- Job: the strap by which a technician unlatches a network plug and draws it out of a crowded panel.
- Datum, mm: x forward from the panel port, y from middle, z from the plug's underside.
- Grip 35 or more behind the port; end within 60.
- Slides on a deck at z 7.8. Two grooves in it, 1.1 wide and 0.6 deep, at y ±1.75, run from x -6.3 to -2.8.
- Pulls a Ø1.8 crossbar at x -5.3, z 9.75, which moves back 1.56 and down 0.23. Ears beside it are 8.4 apart.
- A bridge, rear edge x -2.9, z 8 to 8.5, lies ahead of the bar.
- Fitted from below, between bar and bridge.
- Cable boot behind the head: top z 8.8.
- Pull up to 25 N; bent by hand; 0 to 70 °C.
- Quantity: 600,000 a year.

The strap has to bend by hand yet pull a steel latch, so it is moulded in PA6 with 30% glass fibre, 0.6 mm thick up to the bead. At 8 mm wide, 25 N stretches it at 5 MPa; the bead, pushing 1.2 mm higher, bends it at up to 63 MPa. Together that is 68 MPa, while PA6 moist from the air yields at about 45, so plain PA6 misses the 25 N by about a third and can stay bent at the bead. With the glass fibre it bears about 110 MPa when moist, 1.6 times the load, and at 0.6 mm still bends by hand; the pull at 70 °C is to be tested.

It runs under the crossbar and ends in a bead of 0.7 mm radius. The bead is 1.4 mm long and fits the 1.5 mm between bar and bridge. Its top, at z 10.0, stands 1.15 mm above the bar's underside, so it cannot slip through.

Two keys under the bead, 0.8 mm wide and 0.5 mm deep, run in the deck's grooves and keep the strap straight. They carry no pull.

Behind the bar the strap climbs from z 7.8 to 9.0, which clears the boot by 0.2 mm. It ends 50 mm behind the port with rounded corners and three low ridges for the fingers.

The part in FreeCAD (millimetres):

```python
"""Pull tab, in PA6 with 30% glass fibre. A strap that runs under the crossbar and ends in a bead, which is caught between crossbar and bridge."""

import FreeCAD as App
import Part
from FreeCAD import Vector
from math import atan2, radians, sqrt, tan

DRAFT = 1
DECK = 7.8
BAR_X = -5.3
BAR_Z = 9.75
BAR_D = 1.8
TAB_END, TAB_W, TAB_T, TAB_Z, TAB_R = -50, 8, 0.6, 9, 1.2
RISE_FROM, RISE_TO, BEAD_R, BEAD_Z, GRIP_PITCH = -7, -9.3, 0.7, 9.3, 2
KEY_Y, KEY_W, KEY_H = 1.75, 0.8, 0.5  # two keys under the bead guide the tab in the deck and carry no pull

# Where the tab's bead lies against the crossbar
BEAD_X = BAR_X + sqrt((BAR_D / 2 + BEAD_R) ** 2 - (BAR_Z - BEAD_Z) ** 2)

BEND_R = 1  # inside radius of the strap's bends
MITRE = TAB_T / 2 * tan(atan2(TAB_Z - DECK, RISE_FROM - RISE_TO) / 2)


def edge_at(shape, point):
    """The edge whose middle is nearest to the point."""
    return min(shape.Edges, key=lambda e: e.CenterOfMass.distanceToPoint(point))


# Side profile of strap and bead
y = -TAB_W / 2
underside = Part.makePolygon([
    Vector(TAB_END, y, TAB_Z),
    Vector(RISE_TO - MITRE, y, TAB_Z),
    Vector(RISE_FROM - MITRE, y, DECK),
    Vector(BEAD_X + BEAD_R, y, DECK),
    Vector(BEAD_X + BEAD_R, y, BEAD_Z),
])
bead = Part.Arc(
    Vector(BEAD_X + BEAD_R, y, BEAD_Z),
    Vector(BEAD_X, y, BEAD_Z + BEAD_R),
    Vector(BEAD_X - BEAD_R, y, BEAD_Z),
).toShape()
topside = Part.makePolygon([
    Vector(BEAD_X - BEAD_R, y, BEAD_Z),
    Vector(BEAD_X - BEAD_R, y, DECK + TAB_T),
    Vector(RISE_FROM + MITRE, y, DECK + TAB_T),
    Vector(RISE_TO + MITRE, y, TAB_Z + TAB_T),
    Vector(TAB_END, y, TAB_Z + TAB_T),
    Vector(TAB_END, y, TAB_Z),
])
profile = Part.Wire(underside.Edges + [bead] + topside.Edges)
part = Part.Face(profile).extrude(Vector(0, TAB_W, 0))

# Bends of the strap, and the corner where it meets the bead
for x, z, r in (
    (RISE_TO - MITRE, TAB_Z, BEND_R),
    (RISE_TO + MITRE, TAB_Z + TAB_T, BEND_R + TAB_T),
    (RISE_FROM - MITRE, DECK, BEND_R + TAB_T),
    (RISE_FROM + MITRE, DECK + TAB_T, BEND_R),
    (BEAD_X - BEAD_R, DECK + TAB_T, 0.4),
):
    part = part.makeFillet(r, [edge_at(part, Vector(x, 0, z))])

corners = [edge_at(part, Vector(TAB_END, y, TAB_Z + TAB_T / 2)) for y in (-TAB_W / 2, TAB_W / 2)]
part = part.makeFillet(TAB_R, corners)

# The wedge narrows along its y, which is turned to point down
inset = KEY_H * tan(radians(DRAFT))
key = Part.makeWedge(
    -BEAD_R, 0, -KEY_W / 2, -KEY_W / 2 + inset, -BEAD_R + inset,
    BEAD_R, KEY_H, KEY_W / 2, KEY_W / 2 - inset, BEAD_R - inset,
)
key.rotate(Vector(0, 0, 0), Vector(1, 0, 0), -90)
keys = [key.translated(Vector(BEAD_X, y, DECK)) for y in (-KEY_Y, KEY_Y)]

# Each grip is a straight rib with half a cone at either end
grip_h = 0.15
grip_r = 0.7 / 2
grip_top = grip_r - grip_h * tan(radians(30))
grip_y = (TAB_W - 1) / 2 - grip_r
rib = Part.Face(Part.makePolygon([
    Vector(-grip_r, -grip_y, 0),
    Vector(grip_r, -grip_y, 0),
    Vector(grip_top, -grip_y, grip_h),
    Vector(-grip_top, -grip_y, grip_h),
    Vector(-grip_r, -grip_y, 0),
])).extrude(Vector(0, 2 * grip_y, 0))
end = Part.makeCone(grip_r, grip_top, grip_h, Vector(0, grip_y, 0), Vector(0, 0, 1), 180)
grip = rib.multiFuse([end, end.rotated(Vector(0, 0, 0), Vector(0, 0, 1), 180)]).removeSplitter()
grips = [grip.translated(Vector(TAB_END + n * GRIP_PITCH, 0, TAB_Z + TAB_T)) for n in (1.5, 2.5, 3.5)]

result = part.multiFuse(keys + grips).removeSplitter()
Part.show(result)
```
